Each of the two motor slides in a welding head ends in a plate that carries the screw's bearing, the rods and the motor. Datum: screw axis and the plate's inner face; y toward the back, z across.

- Screw: 708 A bearing (22 × 7 mm) plus a 0.2 mm shim, thrust up to 1.4 kN outward.
- Two 12 mm rods at (0, ±38), 3 mm longer than the gap at each end, M6 in their ends; 0.75 kN sideways each.
- Base, y 22–36, 100 mm wide: M6 at (29, ±38), 5 mm dowels at (29, ±15).
- Gearmotor, inside, 36 mm: 22 mm pilot, four M3 on a 28 mm circle at 45°, 8 mm shaft.
- Belt outside: 231 mm long, 3 mm pitch, two 32-tooth pulleys, no tensioner.
- Belt cover: oval, 28 mm end radius, two M4 midway between the shafts at z ±8.

Nothing may stand in front of y −29. The yearly number is 100.

With equal pulleys and no tensioner, the belt fixes the motor's place: (231 − 32 × 3) / 2 = 67.5 mm behind the screw. That distance and the bearing's seat must be right in every plate, so seats and dowel holes are milled in one set-up. I use 12 mm 6061 plate, black anodised.

The outline is a 100 mm wide plate with a rounded ear of the cover's 28 mm radius reaching back under the motor. The front edge is at y −28.

The bearing's seat is 7.2 mm deep and takes bearing and shim. The 4.8 mm behind it carries the thrust: 1,400 / (π × 22 × 4.8) = 4 MPa in shear. The rods sit 3 mm deep, so the seats and not the screws take the side load, at 750 / (12 × 3) = 21 MPa.

The motor's M3 heads are sunk 6 mm, clear of the pulley. Both shafts pass through 17 mm holes.

The part in CadQuery (millimetres):

```python
"""Drive plate."""

from math import cos, radians, sin
import cadquery as cq

LEAD_IN = 0.5
DRILL_POINT = 0.3  # height of a 118 degree point, in diameters
CLEARANCE = {3: 3.4, 4: 4.5, 5: 5.5, 6: 6.6, 8: 9, 10: 11, 12: 13.5}
COUNTERBORE = {3: 6.5, 4: 8, 5: 10, 6: 11, 8: 15}
BEARING = {708: (8, 22, 7), 6002: (15, 32, 9), 6004: (20, 42, 12), 6200: (10, 30, 9), 6201: (12, 32, 10)}  # 708: angular contact
SEAT = {number: round(outer + 0.01, 2) for number, (_, outer, _) in BEARING.items()}  # H7: the outer rings slide in
END_FLOAT = 0.2  # the bearing's seat is this much deeper than the bearing; the shim fills it
DOWEL_D = 5
DOWEL_HOLE = 8
DOWEL_SLIP_D = DOWEL_D + 0.03  # an oversize reamer, for the piece that slips on to the dowels
SLIDE_W, SLIDE_PLATE_T, SLIDE_FRONT = 100, 12, -28
BASE_FRONT, BASE_BACK = 22, 36
BASE_MID = (BASE_FRONT + BASE_BACK) / 2
ROD_D, ROD_Z, ROD_SEAT = 12, 38, 3
PLATE_DOWEL_Z = 15
PLATE_SHAFT_HOLE = 17
BELT_CENTRES = 67.5
GEARMOTOR_PILOT = 22
GEARMOTOR_PCD = 28
COVER_R = 28
COVER_SCREW_Z = 8


def polar(r, angle):
    return r * cos(radians(angle)), r * sin(radians(angle))


def bores(places, *sizes, lead, point=False):
    """Cutters for holes of (diameter, depth) steps, from the inner face at (y, z) places."""
    points, top = [(0, 0), (sizes[0][0] / 2 + lead, 0), (sizes[0][0] / 2, lead)], 0
    for d, depth in sizes:
        if top:
            points.append((d / 2, top))
        points.append((d / 2, depth))
        top = depth
    points.append((0, top + point * DRILL_POINT * d))
    cutter = cq.Workplane("XZ").polyline(points).close().revolve(360, (0, 0, 0), (0, 1, 0)).val()
    return cq.Workplane("YZ").pushPoints(places).eachpoint(lambda place: cutter.moved(place), useLocalCoordinates=True)


PLATE_SCREWS = [(y, z) for y in (0, BASE_MID) for z in (-ROD_Z, ROD_Z)]
COVER_SCREWS = [(BELT_CENTRES / 2, z) for z in (-COVER_SCREW_Z, COVER_SCREW_Z)]
GEARMOTOR_SCREWS = [(BELT_CENTRES + y, z) for y, z in (polar(GEARMOTOR_PCD / 2, 45 + 90 * k) for k in range(4))]


def make_drive_plate():
    """The inner face is x = 0."""
    arm = (
        cq.Workplane("YZ")
        .center((BASE_FRONT + BELT_CENTRES) / 2, 0)
        .slot2D(BELT_CENTRES - BASE_FRONT + 2 * COVER_R, 2 * COVER_R)
        .extrude(SLIDE_PLATE_T)
    )
    plate = (
        cq.Workplane("YZ")
        .center((SLIDE_FRONT + BASE_BACK) / 2, 0)
        .rect(BASE_BACK - SLIDE_FRONT, SLIDE_W)
        .extrude(SLIDE_PLATE_T)
        .edges("|X")
        .fillet(1.5)
        .union(arm)
        .edges("|X")
        .edges(
            cq.selectors.BoxSelector(
                (-1, BASE_BACK - 0.1, -COVER_R - 1),
                (SLIDE_PLATE_T + 1, BASE_BACK + 0.1, COVER_R + 1),
            )
        )
        .fillet(7)
    )
    plate = (
        plate
        .cut(bores([(0, 0)], (SEAT[708], BEARING[708][2] + END_FLOAT), (PLATE_SHAFT_HOLE, SLIDE_PLATE_T), lead=LEAD_IN))
        .cut(bores([(0, -ROD_Z), (0, ROD_Z)], (ROD_D, ROD_SEAT), lead=0.3))
        .cut(bores([(BASE_MID, -PLATE_DOWEL_Z), (BASE_MID, PLATE_DOWEL_Z)], (DOWEL_SLIP_D, DOWEL_HOLE), lead=0.3, point=True))
        .cut(bores([(BELT_CENTRES, 0)], (GEARMOTOR_PILOT, 3), (PLATE_SHAFT_HOLE, SLIDE_PLATE_T), lead=LEAD_IN))
    )
    outer_face = cq.Workplane("YZ", origin=(SLIDE_PLATE_T, 0, 0))
    return (
        plate
        .copyWorkplane(outer_face)
        .pushPoints(PLATE_SCREWS)
        .hole(CLEARANCE[6])
        .copyWorkplane(outer_face)
        .pushPoints(GEARMOTOR_SCREWS)
        .cboreHole(CLEARANCE[3], COUNTERBORE[3], 6)
        .copyWorkplane(outer_face)
        .pushPoints(COVER_SCREWS)
        .hole(4)
    )


result = make_drive_plate()
```
